Joins a round vacuum head to the upright slide that lifts it. Datum: head axis, top face of the tool flange.

- Head body above and tool flange below: 82 mm across the body, each with a 54 mm spigot 3 mm long, drawn together by four M5 screws on a 64 mm circle.
- Slide: a tongue 24 mm wide at x 115 mm, its end face at y −19. It has M5 threads at x 109 and 121, heights 15 and 31, and a small lip at height 0 that can bear weight.
- The slide's case fills everything behind y −12 from x 66 on.
- Ejector valve in front at y −41: M4 screws at x 92 and 132, height 19.
- Vacuum must pass from a filter with an M10 thread in front to an M5 fitting on top, near x 40.
- Spare M5 thread on top at x 132, y −26, closed by a screw 6 mm long.
- Load: 123 N at the head axis.
- 200 a year.

The load of 123 N hangs 115 mm from the tongue and makes 14 N m. The arm is an eye for the head with a bar along its front tangent, which keeps the bar 4 mm clear of the slide's case.

The bar is 25 × 38 mm. In the full section the bending stress is about 14,000 / (25 × 38² / 6) = 2.3 MPa, and at the screw holes in the keyway it stays under 5 MPa, so the bar is stiff rather than highly stressed.

A keyway, 3 mm deep and as high as the arm, fits over the tongue and stops the arm from tilting. The lip carries the weight, and four M5 screws only pull the joint together.

The eye is bored through at 54 mm in one set-up, so body and flange share one centre. Two drilled holes meet inside the arm and lead the vacuum from the M10 port to the M5 port, which saves a hose.

It is milled from 6061-T6 plate and anodised.

The model, in build123d:

```python
"""Tool arm."""

import math
from types import SimpleNamespace as Sizes
from build123d import *

UP = (0, 0, 1)
DOWN = (0, 0, -1)
RIGHT = (1, 0, 0)
BACK = (0, 1, 0)
FRONT = (0, -1, 0)
ORIGIN = (0, 0, 0)


def grid(xs, ys, zs):
    """Every combination of these coordinates; a single number stands for itself."""
    each = lambda v: v if isinstance(v, (list, tuple)) else [v]
    return [(x, y, z) for x in each(xs) for y in each(ys) for z in each(zs)]


def pair(half, middle=0):
    return middle - half, middle + half


def polar(radius, angle):
    return radius * math.cos(math.radians(angle)), radius * math.sin(math.radians(angle))


def circle_of(diameter, z, angles=(45, 135, 225, 315)):
    return [(*polar(diameter / 2, angle), z) for angle in angles]


PITCH = {3: 0.5, 4: 0.7, 5: 0.8, 6: 1.0, 8: 1.25, 10: 1.5}
TAP_DRILL = {3: 2.5, 4: 3.3, 5: 4.2, 6: 5.0, 8: 6.8, 10: 8.5}
CLEARANCE = {3: 3.4, 4: 4.5, 5: 5.5, 6: 6.6, 8: 9.0}
COUNTERBORE = {3: 6.1, 4: 8.1, 5: 9.5, 6: 11.0, 8: 14.0}
LEAD_IN = 0.5
SADDLE = Sizes(w=180, t=15,
               upstand=Sizes(left=-23, t=15, h=45), pocket=((-38, 43), (-46, 58)), pocket_floor=4, air=(22, 8.5), air_d=6)
Z_PLACE = Pos(-76, -SADDLE.w / 2, 0)
Z = Sizes(at=201, travel=(-20, 80), screw_y=-38, rail_x=32, rail_l=195, rail_at=252.5, motor_x=72, motor_l=125, magnet=-4)
Z.home = Z.at + Z.travel[1] + Z.magnet
SLIDER = Sizes(half=45.5, gap=18.5, body=36.5, body_z=(-11, 23), top=55, back=17, front=-20, grip=7, blocks=(1.5, 43.5),
               tongue=24, tip=-32, foot=-23, ledge=-19, lip=3, screw_x=6, screw_z=(-4, 12))
HEAD_AT = (-191, -141, Z.at + SLIDER.ledge)
HEAD = Sizes(d=82, h=112, cap=8, cap_r=6, screw_z=106,
             bore=49, pilot=54, cap_play=0.1, room=74, foot=8, spigot=3, circle=64, cap_spigot=11, cap_room=64, cap_t=3, outlet=26, inlet_d=8, inlet_z=88)
TOOL_ARM = Sizes(h=38, end=149, back=-16, fillet=9, key=3, port=(39.5, 19), spare=(132, -26),
                 port_depth=18, riser_y=-27, valve_x=(92, 132))
TONGUE_X = Z_PLACE.position.X - HEAD_AT[0]


def toward(point, way):
    return Location(Plane(origin=point, z_dir=way))


def drilled(points, way, d, depth):
    """Holes into a face that looks this way."""
    with Locations(*[toward(p, way) for p in points]):
        Cylinder(d / 2, depth, align=(Align.CENTER, Align.CENTER, Align.MAX), mode=Mode.SUBTRACT)


def tapped(points, way, size, depth):
    """Blind threads, drilled three pitches deeper."""
    drilled(points, way, size, depth)
    drilled(points, way, TAP_DRILL[size], depth + 3 * PITCH[size])


def counterbored(points, way, size, sink, depth):
    drilled(points, way, CLEARANCE[size], depth)
    drilled(points, way, COUNTERBORE[size], sink)


def coned(points, way, d, depth):
    """A 90 degree mouth, d across."""
    with Locations(*[toward(p, way) for p in points]):
        Cone(d / 2 - depth, d / 2, depth, align=(Align.CENTER, Align.CENTER, Align.MAX), mode=Mode.SUBTRACT)


def seat(point, way, d, depth):
    """A bored H7 seat with its lead-in."""
    drilled([point], way, d, depth)
    coned([point], way, d + 2 * LEAD_IN, LEAD_IN)


def outline(corners, plane=Plane.XY):
    """A sketch through corners (u, v) or (u, v, radius)."""
    flat = [c[:2] for c in corners]
    if sum(a[0] * b[1] - a[1] * b[0] for a, b in zip(flat, flat[1:] + flat[:1])) < 0:
        flat.reverse()
    with BuildSketch(plane) as sketch:
        Polygon(*flat, align=None)
        for radius in sorted({c[2] for c in corners if len(c) > 2 and c[2]}):
            spots = [c[:2] for c in corners if c[2:] == (radius,)]
            fillet([v for v in sketch.vertices() if any(math.dist((v.X, v.Y), p) < 1e-4 for p in spots)], radius)
    return sketch.sketch


def mirrored(half):
    return half + [(-c[0], *c[1:]) for c in reversed(half)]


def section_plane(axis, at):
    return {"x": (Plane.YZ.offset(at), RIGHT), "y": (Plane.XZ.offset(-at), BACK), "z": (Plane.XY.offset(at), UP)}[axis]


def prism(corners, axis, span, mode=Mode.ADD):
    """An outline extruded along x (corners are y, z), y (x, z) or z (x, y)."""
    plane, way = section_plane(axis, span[0])
    extrude(outline(corners, plane), amount=span[1] - span[0], dir=way, mode=mode)


def arm_screws(y):
    return grid(pair(SLIDER.screw_x, TONGUE_X), y, [z - SLIDER.ledge for z in SLIDER.screw_z])


def tool_arm_plan():
    """An eye for the head, and a bar that leaves it along its front tangent."""
    a, r = TOOL_ARM, HEAD.d / 2
    with BuildSketch() as plan:
        Circle(r)
        Polygon((0, -r), (a.end, -r), (a.end, a.back), (0, a.back), align=None)
        fillet([v for v in plan.vertices() if abs(v.Y - a.back) < 1e-4 and v.X < r], a.fillet)
        fillet(plan.vertices().group_by(Axis.X)[-1], 2)
    return plan.sketch


a, r = TOOL_ARM, HEAD.d / 2
with BuildPart() as part:
    extrude(tool_arm_plan(), amount=a.h)
    seat((0, 0, a.h), UP, HEAD.pilot, a.h)  # centres the body and the flange
    coned([ORIGIN], DOWN, HEAD.pilot + 2 * LEAD_IN, LEAD_IN)
    drilled(circle_of(HEAD.circle, a.h), UP, CLEARANCE[5], a.h)
    keyway = mirrored([(SLIDER.tongue / 2, -a.key), (SLIDER.tongue / 2, -LEAD_IN), (SLIDER.tongue / 2 + LEAD_IN, 0)])
    prism([(TONGUE_X + x, a.back + y) for x, y in keyway], "z", (0, a.h), Mode.SUBTRACT)  # for the slider's tongue
    counterbored(arm_screws(-r), FRONT, 5, 6, r + a.back)
    tapped(grid(a.valve_x, -r, a.h / 2), FRONT, 4, 10)
    tapped([(*a.spare, a.h)], UP, 5, 7.5)
    drilled([(a.port[0], -r, a.port[1])], FRONT, 10, 9.5)  # vacuum passage from the filter to the top
    drilled([(a.port[0], -r, a.port[1])], FRONT, TAP_DRILL[10], a.port_depth)
    drilled([(a.port[0], a.riser_y, a.h)], UP, 5, 7)
    drilled([(a.port[0], a.riser_y, a.h)], UP, TAP_DRILL[5], a.h - a.port[1])

result = part.part
```
